A push-button console stands on two equal rails, front and rear, 100 mm apart. One piece should serve both places. Distances run from one end.
- Two cross ties, 20 x 20 with an M5 thread in each end, butt against the rail's inner side at 21 and 289.
- At 10 and 300, square to the ties, M5 screws go down into the table (front rail) or up into two posts (rear rail).
- The sheet panel is 310 long and 1.9 thick. Its lower lip dips 6.2 mm into the front rail's top, along the middle 274 mm, and must stand firmly there.
- Someone will hit the emergency stop on the panel with 150 N.
- Screw heads may not stand out. 200 a year.

Stock 20 x 20 slotted profile already has the groove that the panel needs. Its slot is 6.2 wide, and its floor lies 6.2 below the face, so the lip drops in and stands on the core. I saw it to 310, the panel's length, and anodise it.

The screws pass across the profile. A head resting on the slot's lips, only 1.8 mm thick, would bend them when tightened. I therefore counterbore 9.5 mm wide and 6.5 deep, which cuts through the lips and 0.3 into the core. The head then clamps on the core and lies below the surface.

The two directions sit 11 mm apart along the rail, more than the 9.5 mm that two counterbores need, so they don't run into each other. The pattern is symmetrical about the middle, and the same piece, turned over, works at front and rear. The mill does one direction of holes, then the other.

The part in build123d (millimetres):

```python
"""Console rail."""

from functools import cache
from build123d import *

UP = (0, 0, 1)
RIGHT = (1, 0, 0)
BACK = (0, 1, 0)
BELOW = (Align.CENTER, Align.CENTER, Align.MAX)
SIDES = (-1, 1)
TAP_DRILL = {3: 2.5, 4: 3.3, 5: 4.2, 6: 5, 8: 6.8}
CLEARANCE = {3: 3.4, 4: 4.5, 5: 5.5, 6: 6.6, 8: 9}
COUNTERBORE = {3: 6.5, 4: 8, 5: 9.5, 6: 11, 8: 14}
PROFILE, BIG_SLOT, BIG_LIP, BIG_CHAMBER, BIG_CORE, BIG_VOID, BIG_VOID_AT = 30, 8.2, 2.2, 16.5, 12, 4.2, 11.6
SMALL, SLOT, LIP, CHAMBER, SMALL_CORE = 20, 6.2, 1.8, 11, 7.6
CORE_SINK = 6.5  # a screw's head bears on the core, never on a slot's lips
PLANK_W, SLOT_PITCH, PLANK_SLOT_DEPTH, PLANK_WALL, PLANK_PORT, PLANK_BOSS = 150, 25, 8, 1.7, 50, 5
CONSOLE_L = 310
CONSOLE_TIE_X, CONSOLE_POST_X = 134, (CONSOLE_L - SMALL) / 2


def on(normal, points, x_dir=None):
    return [Location(Plane(point, x_dir=x_dir, z_dir=normal)) for point in points]


def square(side):
    return [(x * side / 2, y * side / 2) for x in SIDES for y in SIDES]


def hole(normal, points, d, depth, lead_in=0):
    with Locations(*on(normal, points)):
        Cylinder(d / 2, depth, align=BELOW, mode=Mode.SUBTRACT)
        if lead_in:
            Cone(d / 2, d / 2 + lead_in, lead_in, align=BELOW, mode=Mode.SUBTRACT)


def counterbored(normal, points, m, depth, sink):
    hole(normal, points, CLEARANCE[m], depth)
    hole(normal, points, COUNTERBORE[m], sink)


def t_slot(size, opening, lip, chamber, core):
    """One slot in the face at y = size / 2, from right to left."""
    face, web = size / 2, 1.9
    right = [(opening / 2, face), (opening / 2, face - lip), (chamber / 2, face - lip), (chamber / 2, chamber / 2 + web * size / PROFILE), (core / 2 - web * size / PROFILE, core / 2)]
    if size == PROFILE:
        right[-1] = (opening / 2, core / 2)
    return right + [(-x, y) for x, y in right[::-1]]


def slotted_outline(size, cells, slot, corner=1):
    """A row of square cells along x with a slot in each free face, anticlockwise."""
    reach, half, points = (cells - 1) * size / 2, size / 2, []
    centres = [reach - k * size for k in range(cells)]
    for way in (1, -1):
        side = [(reach + y, -x) for x, y in slot] + [(reach + half, half - corner), (reach + half - corner, half)]
        side += [(centre + x, y) for centre in centres for x, y in slot] + [(-reach - half + corner, half), (-reach - half, half - corner)]
        points += [(way * x, way * y) for x, y in side]
    return points


def plank_outline():
    top, floor = PROFILE / 2, PROFILE / 2 - PLANK_SLOT_DEPTH
    right = [(SLOT / 2, top), (SLOT / 2, top - LIP), (CHAMBER / 2, top - LIP), (CHAMBER / 2, floor)]
    slot = right + [(-x, y) for x, y in right[::-1]]
    slots = [(PLANK_W / 2 - (k + 0.5) * SLOT_PITCH + x, y) for k in range(PLANK_W // SLOT_PITCH) for x, y in slot]
    return [(-PLANK_W / 2, -top), (PLANK_W / 2, -top), (PLANK_W / 2, top), *slots, (-PLANK_W / 2, top)]


def plank_voids():
    """Four cells under the slots and five channels between them; the screw ports stand in the two outer webs."""
    top, bottom, web = PROFILE / 2 - PLANK_SLOT_DEPTH - PLANK_WALL, PLANK_WALL - PROFILE / 2, PLANK_WALL / 2
    port = lambda side: [(PLANK_PORT + side * x, y) for x, y in ((web, bottom), (web, -PLANK_BOSS), (PLANK_BOSS, -PLANK_BOSS / 2), (PLANK_BOSS, top))]
    outer = port(1) + [(PLANK_W / 2 - PLANK_WALL, top), (PLANK_W / 2 - PLANK_WALL, bottom)]
    inner = port(-1) + [(web, top), (web, bottom)]
    gap = SLOT_PITCH / 2 - CHAMBER / 2 - PLANK_WALL
    channel = lambda x0, x1: [(x0, top + PLANK_WALL), (x1, top + PLANK_WALL), (x1, PROFILE / 2 - LIP), (x0, PROFILE / 2 - LIP)]
    edge = channel(PLANK_W / 2 - gap, PLANK_W / 2 - PLANK_WALL)
    return [[(side * x, y) for x, y in cell] for cell in (outer, inner, edge) for side in SIDES] + [channel(k * SLOT_PITCH - gap, k * SLOT_PITCH + gap) for k in range(-2, 3)]


SMALL_SLOT = t_slot(SMALL, SLOT, LIP, CHAMBER, SMALL_CORE)
WIDE_CORES = [(-SMALL / 2, 0), (SMALL / 2, 0)]
SECTIONS = {  # outline, voids, round ports as (x, y, d)
    "30 x 30": (slotted_outline(PROFILE, 1, t_slot(PROFILE, BIG_SLOT, BIG_LIP, BIG_CHAMBER, BIG_CORE)), [], [(0, 0, TAP_DRILL[8])] + [(x, y, BIG_VOID) for x, y in square(2 * BIG_VOID_AT)]),
    "20 x 20": (slotted_outline(SMALL, 1, SMALL_SLOT), [], [(0, 0, TAP_DRILL[5])]),
    "20 x 40": (slotted_outline(SMALL, 2, SMALL_SLOT), [[(5.5, -2), (5.5, 2), (2.8, 5.5), (2.8, 8.2), (-2.8, 8.2), (-2.8, 5.5), (-5.5, 2), (-5.5, -2), (-2.8, -5.5), (-2.8, -8.2), (2.8, -8.2), (2.8, -5.5)]], [(x, y, TAP_DRILL[5]) for x, y in WIDE_CORES]),
    "plank": (plank_outline(), plank_voids(), [(side * PLANK_PORT, 0, TAP_DRILL[6]) for side in SIDES])}


def extrusion(name, length):
    outline, voids, ports = SECTIONS[name]
    with BuildSketch() as section:
        Polygon(*outline, align=None)
        for void in voids:
            Polygon(*void, align=None, mode=Mode.SUBTRACT)
        for x, y, d in ports:
            with Locations((x, y)):
                Circle(d / 2, mode=Mode.SUBTRACT)
    extrude(section.sketch, length, dir=UP)


@cache
def make_console_rail():
    """Holes along y take the ties' screws; those along x take the posts' or the table's."""
    with BuildPart() as rail:
        extrusion("20 x 20", CONSOLE_L)
        counterbored(BACK, [(0, SMALL / 2, CONSOLE_L / 2 + side * CONSOLE_TIE_X) for side in SIDES], 5, SMALL, CORE_SINK)
        counterbored(RIGHT, [(SMALL / 2, 0, CONSOLE_L / 2 + side * CONSOLE_POST_X) for side in SIDES], 5, SMALL, CORE_SINK)
    return rail.part


result = make_console_rail()
```
